Inside a robot's turret, this piece holds the clip that grips the cable harness where it comes up from the base. The datum is the upper of two Ø5.5 holes in the turret's wall, at the wall's inner face; the lower hole is 14 mm down and 14 mm forward. The clip takes an M5 screw whose axis runs forward, 48 mm from the wall and 11 mm below the datum, and its seat faces forward, 9 mm behind the datum. The harness is already threaded when the piece goes in, so a screwdriver reaches the wall only from outside. Allow for a tug of 50 N in any direction on the harness, which the clip holds 17 mm further from the wall than its screw. The air is clean and dry, and 300 are needed a year.

The clip's seat stands square to the wall, so one bend does the job. I laser cut it from 3.04 mm stainless 304 and fold it with a 4 mm inside radius, which needs no tool of its own. Nobody can hold a nut inside the turret, so the foot's two holes and the clip's hole are tapped M5 in the sheet, with almost four turns of thread each. The foot's upper hole, at its 4.2 mm tapping size, starts only 2.9 mm from the bend, and the fold would draw it out of round. So I leave that one out of the laser cutting, and drill and tap it after the fold.

The foot is 24 mm wide and 32 mm long, enough to hold both diagonal screws. The arm starts at 24 mm and narrows to 16 mm, as only one screw sits at its end. The harness pulls 65 mm from the wall, and the narrow part begins 24 mm from it. With 50 N across the arm, that lever of 41 mm gives 50 × 41 / (16 × 3.04² / 6) = 83 MPa. The foot bears more: across its upper hole 24 - 5 = 19 mm of width are left, and the full lever of 65 mm gives 50 × 65 / (19 × 3.04² / 6) = 111 MPa, about half the 205 MPa at which 304 yields. The free corners are rounded to 2.5 mm, since the harness lies close by.

CAD program (FreeCAD, mm):

```python
"""Turret bracket. It comes in on the harness, and is screwed from outside.

The origin is the bend's outer corner, at the middle of the foot's width, on the wall's inner face: 7 mm below and 12 mm behind the upper hole.
x points up, y forward and z away from the wall. SIDE_SCREWS and TURRET_BRACKET_AT are places on the wall, measured backward and up from the turret's own origin.
"""

import FreeCAD as App
import Part
from FreeCAD import Vector
import math

BRACKET_T, BRACKET_R = 3.04, 4
SIDE_SCREWS = [(-54, 220), (-68, 206)]
TURRET_BRACKET_AT, TURRET_BRACKET_SIZE, TURRET_CLIP_AT = (-42, 213), (24, 32, 16), (-4, 48)  # foot's width and length, arm's width
LINED_CLIP_M = 5

BEND_START = BRACKET_R + BRACKET_T


def leg(width, corners):
    """One leg of a bracket, from the end of its bend."""
    points = [Vector(x, y, 0) for x, y in [(-width / 2, BEND_START), (width / 2, BEND_START), *corners]]
    outline = Part.Face(Part.makePolygon(points + points[:1]))
    solid = outline.extrude(Vector(0, 0, BRACKET_T))
    corner_edges = [
        e for e in solid.Edges
        if abs(e.CenterOfMass.z - BRACKET_T / 2) < 0.01
        and e.BoundBox.ZLength > BRACKET_T / 2
        and e.BoundBox.YLength < 0.01
        and e.BoundBox.XLength < 0.01
        and e.CenterOfMass.y > BEND_START + 1
    ]
    return solid.makeFillet(2.5, corner_edges)


def bend(width):
    x, mid = -width / 2, math.sqrt(0.5)
    outer_mid = BEND_START - BEND_START * mid
    inner_mid = BEND_START - BRACKET_R * mid
    a, b = Vector(x, 0, BEND_START), Vector(x, BEND_START, 0)
    c, d = Vector(x, BEND_START, BRACKET_T), Vector(x, BRACKET_T, BEND_START)
    profile = Part.Wire([
        Part.Arc(a, Vector(x, outer_mid, outer_mid), b).toShape(),
        Part.LineSegment(b, c).toShape(),
        Part.Arc(c, Vector(x, inner_mid, inner_mid), d).toShape(),
        Part.LineSegment(d, a).toShape(),
    ])
    return Part.Face(profile).extrude(Vector(width, 0, 0))


# the outline of the arm, and the holes, are measured from the outer corner
(width, foot, narrow), (across, along) = TURRET_BRACKET_SIZE, TURRET_CLIP_AT
arm = [(width / 2, 16), (across + narrow / 2, 16 + width - narrow), (across + narrow / 2, along + narrow / 2), (-width / 2, along + narrow / 2)]
foot_holes = [(z - TURRET_BRACKET_AT[1], TURRET_BRACKET_AT[0] - y) for y, z in SIDE_SCREWS]
foot_m = 5

foot_leg = leg(width, [(width / 2, foot), (-width / 2, foot)])
arm_leg = leg(width, arm)
arm_leg.Placement = App.Placement(Vector(0, BRACKET_T, 0), App.Rotation(Vector(1, 0, 0), 90))
angle = bend(width).multiFuse([foot_leg, arm_leg]).removeSplitter()

holes = [Part.makeCylinder(foot_m / 2, BRACKET_T + 2, Vector(x, y, -1)) for x, y in foot_holes]
holes.append(Part.makeCylinder(LINED_CLIP_M / 2, BRACKET_T + 2, Vector(across, -1, along), Vector(0, 1, 0)))

result = angle.cut(holes)
Part.show(result)
```
